The battery of a foam camera aeroplane has to slide along the fuselage to set the balance, and some electronics share its floor. Positions are x from the centre and y aft from the nose, in mm.

- Support: two foam ledges whose inner edges are at x ±33. The foam side walls can be slotted out to x ±48. Room from y 45 to 335.
- Pack: 35 wide, 116 long, 270 g. Its middle is at y 210 bare and y 275 with a second camera; the pilot must find both places without measuring. A 20 mm strap holds it down and must follow it. A self-adhesive silicone pad on the floor, 30 wide, 1 thick and from y 153 to 323, keeps it from sliding.
- Video transmitter on four M2 spacers, a 20 mm square centred at y 82.
- A 5 mm aerial stands in the floor at x 30, y 82.
- Battery socket on two M3 posts at x −29, y 122.5 and 147.5, screwed from below with 5.6 mm heads.
- Load: 4 g on the pack, 10.6 N.
- 3,000 a year.

Screws, strap and a sliding pack all want a hard flat sheet, and a laser can cut and mark it in one go. I take 3 mm birch plywood, 90 x 266 mm with 4 mm corners, reaching from y 64 to 330.

Between the ledges it spans 66 mm. The pack's 10.6 N gives at most 10.6 x 66 / 4 = 175 N mm, which is about 3 MPa even if only the 38 mm of the pack's length that the strap slots leave whole carries it.

Two strap slots, 3 mm wide, run from y 190 to 286. Their inner edges are 35 mm apart, so the strap comes up tight against the pack and can be moved along with it. The slots don't stop the strap fore and aft: the tight strap presses the pack onto the silicone pad, whose grip holds it in place. The pad lies between the slots with 2.5 mm to spare on each side.

Ticks 0.3 mm deep at y 152 and 217 show where the pack's front end belongs in the two cases. They lie at x 22 to 32, beside the pack, so they stay in sight.

Holes are 3.4 mm for M3 and 2.4 mm for M2, and 5.3 mm for the aerial. The post screws' heads clear the ledge by 1.2 mm. An opening of 30 x 44 mm lies between the transmitter and the pack.

The model, in build123d:

```python
"""Battery floor."""

from build123d import *

CUT_PLAY = 0.15
PLY = 3
FLOOR_Y = (64, 330)
FLOOR_W = 90
BATTERY, BATTERY_Y, BATTERY_Y_LADEN = (35, 116, 35), 210, 275
MARK_X, MARK_W, MARK_DEPTH = (22, 32), 0.3, 0.3  # ticks in the floor, at the pack's front end in both places
STRAP_SLOT_Y = (190, 286)
VTX_Y = 82
VTX_HOLES = (20, 20)
AERIAL_D = 5
AERIAL_X = 30
XT60_AT = (-29, 135)
XT60_HOLES = 25
DOWN = (Align.CENTER, Align.CENTER, Align.MAX)


def corners(pattern, y):
    return [(sx * pattern[0] / 2, y + sy * pattern[1] / 2) for sx in (1, -1) for sy in (1, -1)]


VTX_SPACERS = corners(VTX_HOLES, VTX_Y)
POSTS = [(XT60_AT[0], XT60_AT[1] + side * XT60_HOLES / 2) for side in (1, -1)]
MARKS = [y - BATTERY[1] / 2 for y in (BATTERY_Y, BATTERY_Y_LADEN)]

with BuildPart() as floor:
    with BuildSketch():
        with Locations((0, sum(FLOOR_Y) / 2)):
            RectangleRounded(FLOOR_W, FLOOR_Y[1] - FLOOR_Y[0], 4)
        with Locations((0, sum(STRAP_SLOT_Y) / 2)), GridLocations(BATTERY[0] + 3, 0, 2, 1):
            Rectangle(3, STRAP_SLOT_Y[1] - STRAP_SLOT_Y[0], mode=Mode.SUBTRACT)
        with Locations((0, XT60_AT[1] - 12)):
            RectangleRounded(30, 44, 6, mode=Mode.SUBTRACT)
        with Locations((AERIAL_X, VTX_Y)):
            Circle(AERIAL_D / 2 + CUT_PLAY, mode=Mode.SUBTRACT)
        with Locations(*POSTS):
            Circle(1.7, mode=Mode.SUBTRACT)
        with Locations(*VTX_SPACERS):
            Circle(1.2, mode=Mode.SUBTRACT)
    extrude(amount=PLY)
    with Locations(*((sum(MARK_X) / 2, y, PLY) for y in MARKS)):
        Box(MARK_X[1] - MARK_X[0], MARK_W, MARK_DEPTH, align=DOWN, mode=Mode.SUBTRACT)

result = floor.part
```
